- Once a turn, draws a soap film open across a ring, in a toy's bubble outlet.
- Datum: the ring's top face, on its axis; up is outward.
- Ring: 9.6 mm bore, 15.4 mm outside. A wet trough, 5.9 to 6.9 mm radius, is 0.8 mm deep; notches in its outer lip, 0.4 mm deep, let the surplus out. A fixed bar, flush with the face, runs inward to 2.25 mm radius.
- Shaft: 2 mm, plain steel, end at +0.8. It turns at 67 rpm. From there it can rise 0.13 mm and sink 0.11 mm; its gears push it up as it runs.
- Shaft bearing: 4.2 mm across, top at -4.4.
- Outlet plate above: 10 mm hole, its underside at +2.1 at the hole and higher outward.
- Drag: under 3 mN m. Children will hold it; it must then slip, at 5 to 30 mN m, to save the gears.
- Soapy water, always. 100,000 a year.

The part must wet itself, sweep close to the bar, and give way to a finger. Acetal is springy, slides on steel and takes no harm from soap.

One arm, 1.6 mm wide and 1.3 mm thick, is drawn 0.15 mm above the ring's face and reaches out to its rim. A small foot under it dips into the trough, with 0.2 mm on the inside, 0.15 mm at its outer corners and 0.2 mm above the floor, and brings liquid up to the arm.

The hub is 4.2 mm across, so it passes the end of the bar with 0.15 mm to spare. It reaches down almost to the bearing, which stops it when it is pushed on and so sets the arm's height: 0.05 mm above the ring while the shaft is pressed down, and 0.29 mm once the gears have lifted the shaft by its 0.24 mm of play. The notches drain the trough down to 0.4 mm below the face. A foot 0.1 mm shorter would then reach only 0.36 mm into it, and might miss the liquid. This one reaches 0.46 mm deep, and still clears the floor by 0.1 mm while the shaft is pressed down. Whether the arm is wetted and draws a film at that height is to be tested. Its lowest 2.2 mm is bored 1.92 mm and split by a 1 mm slit, so it grips the plain shaft like a spring. I expect it to slip at about 20 mN m, to be tested. Above that the bore is 2.02 mm and only guides. The mould's core would catch on a square step between the two bores, 0.05 mm a side, so they meet in a bevel at 30 degrees to the axis, 0.09 mm long. The core must leave only when the hub is out of its cavity and free to spring open.

The part in build123d (millimetres):

```python
"""Wiper. Once a turn its arm covers the ring's bar, and draws a film open as it leaves it. Its hub stops on the shaft's bearing. z points outward along the shaft, and the ring's top face lies at z = 33.8."""

import math
from build123d import *

DRAFT, LEAST_DRAFT = 1, 0.6  # degrees: on moulded walls, and on ribs, bosses and bores
GAP = 0.2  # between mouldings that lie in one another
SHAFT_D = 2
PRESS = 0.06
LEAD_IN = 0.4
RING_TOP = 33.8
RING_R = (4.8, 7.7)
TROUGH_R = (5.9, 6.9)
TROUGH_Z = 33
BEARING_TOP, HUB_PLAY = 29.4, 0.1  # the wiper is pushed down to the shaft's bearing, and the shaft's end play lifts it off
HUB_R, WIPER_HUB, WIPER_ARM, ARM_W, ARM_T = 2.1, (BEARING_TOP + HUB_PLAY, 36.3), RING_TOP + 0.15, 1.6, 1.3
CLUTCH, CLUTCH_L, CLUTCH_SLIT = 0.08, 2.2, (1, 3.6)  # the wiper's slit hub grips the plain shaft, and slips at about 20 N mm; further in, the shaft only guides it
CLUTCH_BEVEL = 30  # degrees to the axis, from the grip to the wider bore: the mould's core springs the hub open there, once the hub is out of its cavity


def slope(degrees):
    return math.tan(math.radians(degrees))


def shape(points, radius=0):
    """A flat outline through points, with rounded corners."""
    with BuildSketch() as sketch:
        Polygon(*points, align=None)
        if radius:
            fillet(sketch.vertices(), radius)
    return sketch.face()


def plate(x0, x1, y0, y1, radius=0):
    return shape([(x0, y0), (x1, y0), (x1, y1), (x0, y1)], radius)


def drafted(face, z0, z1, angle=DRAFT):
    """The outline drawn from z0, where it has its size, to z1. A positive angle narrows it on the way."""
    root = Plane((0, 0, z0), x_dir=(1, 0, 0), z_dir=(0, 0, z1 - z0))
    with BuildPart() as prism:
        extrude(Pos(0, 0, z0) * face, abs(z1 - z0), dir=root.z_dir)
        if angle:
            draft([side for side in prism.faces() if abs(side.normal_at().Z) < 0.5], root, angle)
    return prism.solid()


def post(x, y, d, z0, z1, angle=0):
    """A round post or hole that is d across at z0."""
    at = Plane((x, y, z0), x_dir=(1, 0, 0), z_dir=(0, 0, z1 - z0))
    high = abs(z1 - z0)
    return Solid.make_cone(d / 2, d / 2 - high * slope(angle), high, at) if angle else Solid.make_cylinder(d / 2, high, at)


def block(x0, x1, y0, y1, z0, z1):
    return Solid.make_box(abs(x1 - x0), abs(y1 - y0), abs(z1 - z0), Plane((min(x0, x1), min(y0, y1), min(z0, z1))))


def turned(profile, x=0, y=0):
    """A profile of (radius, z) points turned about z. A point in a list is the middle of an arc."""
    loop = [*profile, profile[0]]
    with BuildPart() as part:
        with BuildSketch(Plane.XZ):
            with BuildLine():
                for k, (start, end) in enumerate(zip(loop, loop[1:])):
                    if isinstance(end, list):
                        ThreePointArc(start, tuple(end), loop[k + 2])
                    elif not isinstance(start, list):
                        Line(start, end)
            make_face()
        revolve(axis=Axis.Z)
    return Pos(x, y, 0) * part.solid()


def softened(solid, radius):
    """The solid with the rim of its outermost face rounded."""
    top = max(solid.faces(), key=lambda face: face.area * face.normal_at().Z)
    return solid.fillet(radius, top.outer_wire().edges())


def press_bore(z0, z1, tight=PRESS):
    """A blind bore that is pressed on a 2 mm shaft, with its lead-in at z0."""
    return turned([(0, z0), (SHAFT_D / 2 + 0.25, z0), ((SHAFT_D - tight) / 2, z0 + math.copysign(LEAD_IN, z1 - z0)), ((SHAFT_D - tight) / 2, z1), (0, z1)])


(low, top), half, (slit, long) = WIPER_HUB, ARM_W / 2, CLUTCH_SLIT
grip_end = low + CLUTCH_L
guide = grip_end + (CLUTCH + 0.02) / 2 / slope(CLUTCH_BEVEL)  # where the wider bore begins
with BuildPart() as wiper:
    add([softened(post(0, 0, 2 * HUB_R, WIPER_ARM, top, LEAST_DRAFT), 1), post(0, 0, 2 * HUB_R, WIPER_ARM, low, LEAST_DRAFT)])
    with BuildSketch(Plane.XY.offset(WIPER_ARM)):
        Polygon((-1.6, 1), (1.6, 1), (half, 3.6), (half, RING_R[1]), (-half, RING_R[1]), (-half, 3.6), align=None)
    extrude(amount=ARM_T)
    add(block(-half, half, TROUGH_R[0] + GAP, TROUGH_R[1] - GAP, TROUGH_Z + GAP, WIPER_ARM))  # it dips in the trough and wets the arm
    add([press_bore(low, grip_end, CLUTCH), post(0, 0, SHAFT_D - CLUTCH, grip_end, guide, -CLUTCH_BEVEL), post(0, 0, SHAFT_D + 0.02, guide, top - 1.2), drafted(plate(-slit / 2, slit / 2, -3, 3), low + long, low - 1, -LEAST_DRAFT)], mode=Mode.SUBTRACT)

result = wiper.part
```
